- Runs inside a rubber track on a pool robot. Two of the four are driven by a motor; all four drive a scrubbing brush.
- Datum: flange face of the HDPE bush it turns on, outward positive. The bush tapers from 27.1 mm outside at the flange to 26.5 at its end; a retaining disc closes it at 31.5.
- Motor pinion: 12 teeth, module 2, 20°, shift +0.3, from 1 to 9, axis 70.7 mm away, outside. The track's pull draws the wheel towards it.
- Brush pinion: same teeth, from 1 to 8, axis 38 mm away.
- Track: inner face at radius 63, out to 39.5. Inner teeth 2.6 mm high, 40 to a turn, in two rows with a 2.8 mm gap at 24.5.
- A cap of 57.3 mm radius snaps into the outer end.
- 29 rpm, 3.3 N m, 7 at peak; track pull 90 N.
- Sandy water, no grease. 120,000 a year.

One piece does three jobs: it turns the track, takes the motor's torque and drives the brush. Moulding it whole keeps all the teeth concentric, and one mould makes all four wheels. Acetal slides well on the HDPE bush in plain water. Against the acetal pinions it wears faster, so the life of the teeth is to be tested.

Both pinions lie in the same plane, one outside and one inside, so a single ring behind the rim serves both. It has 58 teeth outside (58 + 12 = 70 mm; the axis stands 0.7 farther off, since the track's pull draws the wheel into mesh) and 50 inside (38 mm = 50 - 12), with about 2 mm of wall between the roots.

The rim has 40 teeth for the track. A ring 2 mm wide stands in the gap between the track's rows and keeps it from walking off sideways.

The hub is 30.75 mm long, which steadies the wheel against the track's pull and leaves 0.75 mm of end play. A thin web with eight ribs joins hub to rim. Four 18 mm holes let water and sand through. A groove inside the rim takes the cap.

CAD program (FreeCAD, mm):

```python
"""Wheel. z = 0 is the inner face of its web, 11 mm outward of the bush's flange face; z points outward."""

import math
import FreeCAD as App
import Part
from FreeCAD import Vector

WALL = 2.5
FINE_DRAFT = 0.6
RIM_R = 63
RIM_TEETH = 40
TRACK_TOOTH = 2.6
WHEEL_X = 191.5
RIM_WIDTH = 28.5
GUIDE_AT = 13.5
MODULE = 2
PRESSURE_ANGLE = 20
SHIFT = 0.3
BACKLASH = 0.25
GEAR_FACE = 8
DRIVE_TEETH = 58
RING_TEETH = 50
PINION_X = WHEEL_X - 2 - GEAR_FACE  # leaves the wheel room to float and rock
RING_FACE, HUB_X = WHEEL_X - PINION_X - 0.5, 180.75
BUSH_D = 27
STUB_END_X = 212
O, Z = Vector(0, 0, 0), Vector(0, 0, 1)


def lean(height, draft=FINE_DRAFT):
    return abs(height) * math.tan(math.radians(draft))


def polar(radius, angle):
    return radius * math.cos(math.radians(angle)), radius * math.sin(math.radians(angle))


def oblong(width, length, at=(0, 0)):
    return [(at[0] + i * width / 2, at[1] + j * length / 2) for i, j in ((-1, -1), (1, -1), (1, 1), (-1, 1))]


def drawn(points, root, tip):
    """A convex outline, counterclockwise, drawn out from root to tip, narrowing by the draft."""
    inset, count = lean(tip - root), len(points)
    corners = [Vector(x, y, 0) for x, y in points]
    normals = []
    for i in range(count):
        along = (corners[(i + 1) % count] - corners[i]).normalize()
        normals.append(Vector(-along.y, along.x, 0))
    low = [p + Vector(0, 0, root) for p in corners]
    high = []
    for i in range(count):
        before, after = normals[i - 1], normals[i]
        high.append(corners[i] + (before + after) * (inset / (1 + before.dot(after))) + Vector(0, 0, tip))
    loops = [low, high]
    for i in range(count):
        j = (i + 1) % count
        loops.append([low[i], low[j], high[j], high[i]])
    faces = [Part.Face(Part.makePolygon(loop + [loop[0]])) for loop in loops]
    return Part.makeSolid(Part.Shell(faces))


def turned(profile):
    """A profile of (radius, height), revolved about the z axis."""
    points = [Vector(r, 0, z) for r, z in profile]
    return Part.Face(Part.makePolygon(points + [points[0]])).revolve(O, Z, 360)


def around(point, centre, angle):
    return centre + App.Rotation(Z, angle).multVec(point - centre)


def arc(point, centre, angle):
    return Part.Arc(point, around(point, centre, angle / 2), around(point, centre, angle)).toShape()


def involute(teeth, shift, thinner, addendum, dedendum, start, stop):
    """A spur gear with a tooth on its x axis, narrowing by the draft from start to stop."""
    pitch, angle = MODULE * teeth / 2, math.radians(PRESSURE_ANGLE)
    base, tip, root = pitch * math.cos(angle), pitch + MODULE * (shift + addendum), pitch + MODULE * (shift - dedendum)
    inv = lambda a: math.tan(a) - a
    half = lambda r: math.degrees((MODULE * (math.pi / 2 + 2 * shift * math.tan(angle)) - thinner) / (2 * pitch) + inv(angle) - inv(math.acos(base / r)))
    radii = (root, (root + tip) / 2, tip)
    inset, axis, rise = lean(stop - start), Vector(0, 0, start), Vector(0, 0, stop - start)

    # Each panel is a straight line from bottom to top, turned about an upright axis
    flanks, corners, ends = [], [], []
    for side in (-1, 1):
        foot, middle, end = [Vector(*polar(r, side * half(r)), start) for r in radii]
        centre = Part.Circle(foot, middle, end).Center
        inward, down = (centre - foot).normalize(), (axis - foot).normalize()
        flank_top, root_top = foot + inward * inset + rise, foot + down * inset + rise
        # The flanks run on past the tip, which is trimmed by a cone below
        turn = -side * 1.1 * math.degrees((foot - centre).getAngle(end - centre))
        flanks.append((centre, foot, flank_top, turn))
        corners.append((foot, foot, flank_top, -side * math.degrees(inward.getAngle(down))))
        ends.append((around(foot, centre, turn), around(flank_top, centre, turn)))
    valley = (axis, foot, root_top, 360 / teeth - 2 * half(root))

    (a, b), (d, c) = ends
    faces = [Part.makeLine(bottom, top).revolve(centre, Z, turn) for centre, bottom, top, turn in flanks + corners + [valley]]
    faces.append(Part.Face(Part.makePolygon([a, b, c, d, a])))
    low = [arc(flanks[0][1], flanks[0][0], flanks[0][3]), Part.makeLine(a, d),
           arc(flanks[1][1], flanks[1][0], flanks[1][3]), arc(valley[1], valley[0], valley[3])]
    high = [arc(p[2], p[0], p[3]) for p in (corners[0], flanks[0])] + [Part.makeLine(b, c)]
    high += [arc(p[2], p[0], p[3]) for p in (flanks[1], corners[1], valley)]

    def ring(shapes):
        return [s.rotated(O, Z, k * 360 / teeth) for k in range(teeth) for s in shapes]

    shell = Part.Shell(ring(faces) + [Part.Face(Part.Wire(ring(low))), Part.Face(Part.Wire(ring(high)))])
    blank = Part.makeCone(tip, tip - inset, abs(stop - start), axis, rise).rotated(O, Z, 180 / teeth)
    return blank.common(Part.makeSolid(shell))


def make_wheel():
    # All four wheels come from one mould. The ring of teeth behind the rim is driven from outside and drives the brush inside
    root, bore, hub, hub_end = RIM_R - TRACK_TOOTH - 0.1, 57.4, BUSH_D / 2 + 0.1, STUB_END_X - 0.5 - WHEEL_X
    gear = involute(DRIVE_TEETH, -SHIFT, BACKLASH - 0.1, 1.02, 1.2, 0, -RING_FACE)
    gear = gear.cut(involute(RING_TEETH, SHIFT, -BACKLASH - 0.1, 1.12, 0.8, -RING_FACE, 0))
    body = turned([(hub + 0.1, HUB_X - WHEEL_X), (hub + 2.4, HUB_X - WHEEL_X), (hub + 2.5, 0), (root - 0.15, 0), (root, GUIDE_AT - 1), (RIM_R, GUIDE_AT - 1), (RIM_R, GUIDE_AT + 1), (root, GUIDE_AT + 1), (root - 0.15, RIM_WIDTH),
                   (bore + 0.3, RIM_WIDTH), (bore + 0.25, RIM_WIDTH - 4.3), (bore + 0.85, RIM_WIDTH - 5), (bore + 0.85, RIM_WIDTH - 6), (bore + 0.2, RIM_WIDTH - 7.4),
                   (bore, 1.7), (50, 1.7), (45, WALL), (hub + 2.5, WALL), (hub + 2.3, hub_end), (hub - 0.22, hub_end)])
    parts = [gear]
    tooth = [(root - 1, -2.9), (RIM_R - 0.1, -1.8), (RIM_R - 0.1, 1.8), (root - 1, 2.9)]
    for root_z, tip_z in ((GUIDE_AT - 1, 0), (GUIDE_AT + 1, RIM_WIDTH - 0.5)):
        row = drawn(tooth, root_z, tip_z)
        parts += [row.rotated(O, Z, k * 360 / RIM_TEETH) for k in range(RIM_TEETH)]
    rib = drawn(oblong(bore - hub - 1, 1.8, at=((bore + hub + 2) / 2, 0)), 1, 12)
    parts += [rib.rotated(O, Z, k * 45) for k in range(8)]
    parts.append(drawn(oblong(5, 2.4, at=(hub + 4, 0)), 0, HUB_X - WHEEL_X))  # carries the gate, clear of the bush
    wheel = body.multiFuse(parts).removeSplitter()
    holes = [Part.makeCylinder(9, WALL + 2, Vector(*polar(35, 22.5 + k * 90), -1)) for k in range(4)]
    return wheel.cut(holes).removeSplitter()


result = make_wheel()
Part.show(result)
```
